A small ring is wanted between a steel stem and the cast aluminium lid that it carries, on a blasting gun's grit cup.

The lid's tower ends in a flat face, 14 mm across with a 10.2 mm hole. The stem passes through with a knurled shank 10.3 mm across, and bears down by a shoulder 11.5 mm across. A nut inside the lid clamps the two together with about 2,000 N, and the ring takes all of that between shoulder and tower. Above the tower's face there are 3 mm of height before the underside of a union nut, which must still turn freely.

The ring stays in sight, among dust and damp hands. 20,000 a year.

Its job is to spread the clamp load. The stem's shoulder alone would touch the aluminium on a ring only 0.65 mm wide, at about 90 MPa. Steel 13.5 mm across with a 10.5 mm bore offers 57 mm² to the tower, and brings that down to 35 MPa.

The bore clears the knurl by 0.1 mm all round, so the ring drops on without being pressed. The outside stays just within the tower's 14 mm face. A thickness of 2 mm leaves 1 mm under the union nut.

A plain ring like this is turned from free-cutting steel bar, drilled and parted off in one set-up. Blackening gives it a modest guard against rust without building up in the bore.

CAD program (FreeCAD, mm):

```python
"""Stem collar."""

import FreeCAD as App
import Part
from FreeCAD import Vector

WASHER_D, WASHER_BORE, WASHER_T = 13.5, 10.5, 2

bore = WASHER_BORE
outside = WASHER_D
height = WASHER_T

result = Part.makeCylinder(outside / 2, height).cut(Part.makeCylinder(bore / 2, height))
Part.show(result)
```
